Inside a robot's elbow, cables wind round a turning shaft, and fitters reach them through a hand hole 50 × 60 mm with corners of 10. The hole has to be closed so that no loose lead gets in or out, while the harness itself still enters beside it. Measured from the hole's centre (forward, up), the harness uses a slot 16 wide, from −25 to −9 forward and from −51 to −15 up, so that it runs into the hole, and needs it open between −51 and −34 up. M4 threads lie at (3, 39) and (3, −39). The seat is a flat recess of 61 × 93 with corners of 21.5, milled into a round barrel: it is 5.5 deep level with the hole's centre and runs out 27 above and below, where a raised frame carries the cover. A larger cover lies over all this and keeps it dry. We build 1,500 arms a year.

The recess gives the outline: 58 × 90 with corners of 20, which drops in with 1.5 to spare all round. The cover laps the hole by 4 at the front and the back and by 15 at the top.

Its lower rear corner is cut away, 22 wide and 12 high, with a slant that takes another 4 off the rear edge. The cut reaches from the rear edge to 2 past the slot, so the harness can lie in the slot's lower half, yet the sheet still reaches 3 below the hand hole. It has no metal behind it across the slot, which it bridges, and it leaves the slot's lower 18 open. The notch's inner corner is rounded to 4 because cables lie near it.

Sheet steel of 2 mm, laser-cut and deburred, is stiff enough over 50 mm. At mid-height it lies 3.5 below the recess's rim; its top and bottom edges stand free, so the deburring matters to the cables. Zinc plating is enough under the outer cover. Two screws hold it, one above and one below the hole, so it comes off quickly when the cables are renewed.

The part in CadQuery (millimetres):

```python
"""Coil cover. x points forward, y up and z out of the seat, on which z = 0 lies; the hand hole's centre is at x = 237, y = 200."""

import cadquery as cq

ROLL_Z = 200
CHAMBER_X = (212, 264)
WINDOW, WINDOW_SIZE, COIL_COVER = (CHAMBER_X[0] + 25, ROLL_Z), (50, 60, 10), (58, 90, 20)  # the hand hole by which the wrist's harness is wound and tied
TIE_BAR = (CHAMBER_X[0] + 8, 147)  # the harness is tied to this bar, at the middle of the slot's lower end
SHEET = 2
CLEARANCE = {3: 3.4, 4: 4.5, 5: 5.5, 6: 6.6, 8: 9, 10: 11}

COIL_COVER_POINTS = [(WINDOW[0] + 3, ROLL_Z + 78 / 2), (WINDOW[0] + 3, ROLL_Z - 78 / 2)]

left, right = WINDOW[0] - COIL_COVER[0] / 2, WINDOW[0] + COIL_COVER[0] / 2
low, high = WINDOW[1] - COIL_COVER[1] / 2, WINDOW[1] + COIL_COVER[1] / 2
x, z, radius = TIE_BAR[0] + 10, ROLL_Z - WINDOW_SIZE[1] / 2 - 3, COIL_COVER[2]

# the third number rounds that corner
outline = [(left, z + 4, 2), (left + 6, z, 2), (x, z, 4), (x, low, 2), (right, low, radius), (right, high, radius), (left, high, radius)]

cover = cq.Workplane("XY").polyline([point[:2] for point in outline]).close().extrude(SHEET)
for px, py, r in outline:
    cover = cover.edges(cq.selectors.NearestToPointSelector((px, py, SHEET / 2))).fillet(r)

holes = cq.Workplane("XY").pushPoints(COIL_COVER_POINTS).circle(CLEARANCE[4] / 2).extrude(SHEET)

result = cover.cut(holes)
```
